A drone's nose ends in a round bore. This piece closes it, carries the camera gimbal and holds the removable dome.

Datum: the bore's centre, on the nose face; x forward. The bore is 76.2 mm across and 5 deep, with a 68 mm hole behind. The dome's ring lies against the nose face. It has a 76.6 bore, a flange 2.5 thick, and three passages 16 wide that reach a radius of 42.3. Pushed on and turned 25 degrees, it must be held with its passages away from 90, 210 and 330 degrees. Three ribs inside the ring, 7.1 from the middle of those places, end the turn against what holds it there, and magnets in the ring and the nose keep it from turning back.

The gimbal's bracket seats at x = 10, with two 2.2 mm screws at y = ±8, 23 above centre; they go in 7 deep. The gimbal weighs about 60 g, 34 ahead of that seat, at up to 4 g. Three leads pass through near the centre; the two servos' leads have flat plugs 6 wide.

300 a year. The dome comes off often.

Three functions meet in one small piece with lugs and bosses. I sinter it in PA12, which needs no tool at 300 a year and is tough enough for lugs that are used often.

It is a shallow cup, 76 mm across and 15 long, open to the rear. Five millimetres sit in the bore, where it is glued, and ten stand out to bring its face to the bracket's seat. The wall is 1.8 mm and the face 1.5. The gimbal's moment is only 2.4 N x 34 mm = 0.08 N m.

Three lugs, 14 wide and 2.5 thick, reach a radius of 41.5, so they pass the ring's openings. They begin 2.8 mm ahead of the nose face, which leaves 0.3 for the flange to slide under, and chamfered edges lead it in.

Two 6 mm bosses behind the face give the screws their depth. A slot of 30 x 16 mm passes the plugs, and five 13 mm holes pierce the rest of the face.

The part in CadQuery (millimetres):

```python
"""Nose bulkhead, in the aircraft's coordinates: the bore's centre on the nose face is at x = -98, z = -3."""

import cadquery as cq

FIT = 0.3                                  # between the ring's flange and the lugs
BODY = [(-98, 61, 51, -57, 2.7, 0), (-130, 66, 59, -60, 2.9, 0), (-190, 72, 67, -62, 3.2, 0), (-260, 75, 71, -63, 3.4, 0),
        (-330, 75, 72, -63, 3.4, 40), (-400, 74, 70, -60, 3.3, 85), (-470, 73, 64, -56, 3.0, 94), (-540, 72, 54, -52, 2.5, 94),
        (-620, 68, 42, -45, 2.2, 90), (-700, 60, 36, -35, 2, 80), (-780, 50, 27, -22, 2, 62), (-840, 42, 21, -12, 2, 44), (-897, 34, 16, -4, 2, 30)]
NOSE_X, NOSE_Z = BODY[0][0], -3
RING_LENGTH = 10
BAYONET_D = 76
BAYONET_LUG = (3.5, 14)
BAYONET_ANGLES = (90, 210, 330)
BAYONET_FLANGE = 2.5
BRACKET_SCREWS = [(-8, 20), (8, 20)]
BULKHEAD_X = NOSE_X + RING_LENGTH


def nose_plane(x):
    return cq.Workplane("YZ", origin=(x, 0, NOSE_Z))


lug, wide = BAYONET_LUG
lugs = (
    nose_plane(NOSE_X + BAYONET_FLANGE + FIT)
    .polarArray(BAYONET_D / 2 - 1, BAYONET_ANGLES[0], 360, len(BAYONET_ANGLES))
    .rect(2 * lug + 2, wide)
    .extrude(2.5)
    .edges("|X").fillet(1.5)
    .faces("<X").edges().chamfer(0.7)         # leads the ring's flange in
)
bulkhead = (
    nose_plane(NOSE_X - 5)
    .circle(BAYONET_D / 2)
    .extrude(RING_LENGTH + 5)
    .edges("%CIRCLE").chamfer(0.5)
    .union(lugs)
    .cut(nose_plane(NOSE_X - 6).circle((BAYONET_D - 3.6) / 2).extrude(RING_LENGTH + 6 - 1.5))
)

bosses = cq.Workplane("YZ", origin=(BULKHEAD_X - 9, 0, 0)).pushPoints(BRACKET_SCREWS).circle(6 / 2).extrude(8)
screws = cq.Workplane("YZ", origin=(BULKHEAD_X - 10, 0, 0)).pushPoints(BRACKET_SCREWS).circle(1.7 / 2).extrude(11)
bulkhead = bulkhead.union(bosses).cut(screws)

leads = nose_plane(BULKHEAD_X).center(0, 2).slot2D(30, 16).extrude(-2)        # for the gimbal's leads
openings = nose_plane(BULKHEAD_X).polarArray(25, 170, 50, 5, fill=False).circle(6.5).extrude(-2)

result = bulkhead.cut(leads).cut(openings)
```
